We want a panel that covers the lower part of an instrument's front wall, with a way out for a bottle.

Datum: the front wall's outer face, heights from the bench, y to the right of the cabinet's centre.

- The wall has 4.5 mm holes at y = ±140, heights 52 and 108, for screws from behind.
- The side panels' outer faces are 350 mm apart and their lower edges at height 6. The next front panel starts at height 153.5.
- A leak chute comes through the wall, centred on y = -88. Its rim stands 1.5 mm out and widens from 76 to 125 mm between heights 116 and 126. Its spout is 76 mm wide, has its underside at height 58 and reaches 24.5 mm out.
- The bottle, 46 mm across, leaves upright above the spout; its top is then at height 170.

Mains parts are behind the wall. Solvent drips (ethanol, methanol, acetonitrile) and knocks are likely, other loads are not. Quantity: 500 a year.

The bottle leaves upright and stands taller than this panel, so the opening must be a slot that is open at the top. It is 78 mm wide at the front and 77 mm at the back, round the 76 mm spout, and has its own 3 mm lining.

A hollow shell with a lined slot would take long to mill 500 times a year, so it is injection moulded. The plastic is a tough grade of polypropylene, which takes knocks and stands all three solvents. It is a V0 grade, which puts itself out, as a cover near mains parts should. PC-ABS is tough too and comes in V0, but acetonitrile softens and cracks it, so it would not stand the solvent drips. The mould is sized for polypropylene's greater shrinkage: about 1.5%, or 5 mm over the panel's width, against some 0.5% for PC-ABS. Walls are 3 mm with 1.5 degrees of draft.

The shell is 350 × 146 mm and 20 mm deep; its lowest 28 mm is only 10 mm deep. It stands 2 mm off the wall, because the slot's lining crosses the chute's rim, which projects 1.5 mm. Only the four screw bosses reach the wall. They are cored 19 mm deep, up to the 3 mm face, so there is no solid lump behind it. Their own walls are still 2.8 mm thick where they meet the face, against the usual 1.8 mm (60% of 3 mm), so a ring of sink may show in front, and a plainer one than in PC-ABS, because polypropylene shrinks more.

CAD program (CadQuery, mm):

```python
"""Lower front, moulded in V0 polypropylene. The sizes are those after shrinkage.

The origin is the middle of the shell's back, 2 mm off the wall and 79 mm above the bench.
x is the brief's y, y points up and z away from the wall.
"""

import cadquery as cq

WIDTH = 350
SHEET = 1.5
PANEL_LOW = 6
BAY_Y = -88
CHUTE_Z = 58
CHUTE_W = 76
SPOUT_L = 26
WALL, DRAFT, FRONT_D = 3, 1.5, 20  # mouldings
LOWER_H, LOWER_GAP, TOE_H, TOE_D = 146, 2, 28, 10
LOWER_Z = PANEL_LOW + LOWER_H / 2  # height of the front's centre in the product
LOWER_SCREWS = [(y, z - LOWER_Z) for y in (-140, 140) for z in (52, 108)]


def pad(w, h, inset=0):
    """The body of a moulded front, or with inset the room in it."""
    body = cq.Workplane("XY").rect(w - 2 * inset, h - 2 * inset).extrude(FRONT_D - inset, taper=DRAFT)
    low = TOE_D - inset
    toe = (
        cq.Workplane("XY", origin=(0, -h / 2, low))
        .rect(2 * w, 2 * (TOE_H + inset))
        .extrude(FRONT_D + 1 - low, taper=-DRAFT)
    )
    return body.cut(toe).edges().filter(lambda e: e.Center().z > 1).fillet(1 if inset else 1.5)


def bosses(spots, low=0):
    """Cored bosses for 4.2 tapping screws."""
    boss = (
        cq.Workplane("XZ")
        .polyline([
            (1.75, low),
            (4.2, low),
            (4.4, FRONT_D - 2),
            (0, FRONT_D - 2),
            (0, FRONT_D - WALL),
            (1.55, FRONT_D - WALL),
        ])
        .close()
        .revolve(360, (0, 0), (0, 1))
        .val()
    )
    return cq.Workplane("XY").pushPoints(spots).eachpoint(lambda loc: boss.moved(loc), combine=False)


def lower_body(inset=0):
    # the bottle's way out
    outline = (
        cq.Sketch()
        .rect(CHUTE_W + 2 + 2 * inset, LOWER_H + 2 + 2 * inset)
        .vertices()
        .fillet(1.5 + inset)
    )
    chute = (
        cq.Workplane("XY")
        .placeSketch(outline)
        .extrude(SPOUT_L, taper=DRAFT)
        .rotate((0, 0, 0), (0, 1, 0), 180)
        .translate((BAY_Y, CHUTE_Z + LOWER_H / 2 - LOWER_Z, SPOUT_L - SHEET - LOWER_GAP))
    )
    return pad(WIDTH, LOWER_H, inset).cut(chute)


result = lower_body().cut(lower_body(WALL)).union(bosses(LOWER_SCREWS, -LOWER_GAP))
```
